- Window of a resin printer's side-hung door. The operator watches the job through it; the 405 nm curing light must stay inside.
- Datum: the door's centreline, and the floor of the bottom rail's groove as height 0.
- Bottom rail: 483 mm long, groove 3.4 mm wide and 9 mm deep. It carries the pane.
- Top rail: 553.6 mm long, groove 3.4 mm wide, from height 589 to 597 mm.
- Side stiles: recesses reach out to ±289 mm between heights 9 and 591 mm, with R8.5 corners. Below them the stiles are solid outside ±241.5 mm, above them outside ±277 mm.
- A strip at each side, from height 18 to 582 mm, clamps the pane's margin forward against the stile.
- The frame is aluminium. Everything may warm by 30 K.
- Keep it light, since the hinges carry it.
- Yearly need: 300.

Acrylic with the right tint stops the curing light and still shows the job. Common grey or bronze sheet lets part of the 405 nm light through, so the order must name a grade whose data sheet shows next to no transmission at 405 nm. At 3 mm the pane weighs about 574 x 580 x 3 mm x 1.19 g/cm³ = 1.2 kg; glass of that size would put 2.5 kg on the hinges. It also leaves 0.4 mm of play in the grooves. Cast sheet sold as 3 mm may be up to 3.7 mm thick and would not go in, so the order must limit the thickness to 3.3 mm.

The stiles block the corners, so the outline steps in there. A tongue 477 mm wide stands on the floor of the bottom groove. The shoulders beside it stay 0.3 mm above the lower edges of the stiles' recesses, so the rail takes the weight. A second tongue, 538 mm wide, reaches 6 mm into the top groove.

Acrylic grows more than the frame: 595 mm x (70 - 23) x 10⁻⁶ x 30 K = 0.84 mm in height. I leave 2 mm above the pane and 2 mm at each side.

One laser cut makes the whole outline. The steps' inner corners have a 3 mm radius, because a sharp notch could start a crack in acrylic.

CAD program (build123d, mm):

```python
"""Door pane. Its corners step back from the stiles; between them, its edges reach into the rails.

Drawn in its place on the machine, with the door shut: x = 0 is the door's centreline, the front faces -y,
and the floor of the bottom rail's groove (height 0 in the brief) lies at z = 279.
"""

import math
from build123d import *

RIGHT = (1, 0, 0)
BACK = (0, 1, 0)
UP = (0, 0, 1)
WIDTH = 622
DEPTH = 447
EDGE_R = 34
SEAM = 0.3
SIDE_X = WIDTH / 2
FRONT_Y = -DEPTH / 2
FLAT_X = SIDE_X - EDGE_R
JAMB_X = 289
WAIST_X = 241.5
CHEEK_T = 6
PANE_Y, PANE_T, PANE_R = FRONT_Y + CHEEK_T, 3, 8
PANE_ZS = (288, 870)  # between the door's rails
PANE_GROOVE_ZS = (279, 876)
PANE_PLAY = 2


def outline(corners):
    """A sketch through corners (u, v), or (u, v, radius) where they are rounded."""
    points = [Vector(c[0], c[1]) for c in corners]
    bends = []
    for k, (corner, point) in enumerate(zip(corners, points)):
        radius = corner[2] if len(corner) > 2 else 0
        a, b = (points[k - 1] - point).normalized(), (points[(k + 1) % len(points)] - point).normalized()
        half = math.radians(a.get_angle(b)) / 2
        reach = radius / math.tan(half)
        bends.append((point + a * reach, point + (a + b).normalized() * (radius / math.sin(half) - radius) if radius else None, point + b * reach))
    with BuildSketch(mode=Mode.PRIVATE) as sketch:
        with BuildLine():
            for k, (start, middle, end) in enumerate(bends):
                if (start - bends[k - 1][2]).length > 1e-6:
                    Line(bends[k - 1][2], start)
                if middle is not None:
                    ThreePointArc(start, middle, end)
        make_face()
    return sketch.sketch


def prism(axis, ends, section, mode=Mode.ADD):
    """Extrudes a sketch or corners between two ends on an axis. The section lies in y, z for X; x, z for Y; x, y for Z."""
    low, high = sorted(ends)
    plane, way = {"X": (Plane.YZ.offset(low), RIGHT), "Y": (Plane.XZ.offset(-low), BACK), "Z": (Plane.XY.offset(low), UP)}[axis]
    extrude(plane * (outline(section) if isinstance(section, list) else section), high - low, dir=way, mode=mode)


side, foot_x, head_x, r = JAMB_X - PANE_PLAY, WAIST_X - 3, FLAT_X - PANE_R, 3
foot, low, high, head = PANE_GROOVE_ZS[0], PANE_ZS[0] + SEAM, PANE_ZS[1] - PANE_PLAY, PANE_GROOVE_ZS[1] - PANE_PLAY
half = [(foot_x, foot, r), (foot_x, low, r), (side, low, PANE_R), (side, high, PANE_R), (head_x, high, r), (head_x, head, r)]
with BuildPart() as pane:
    prism("Y", (PANE_Y, PANE_Y + PANE_T), half + [(-x, *rest) for x, *rest in reversed(half)])

result = pane.part
```
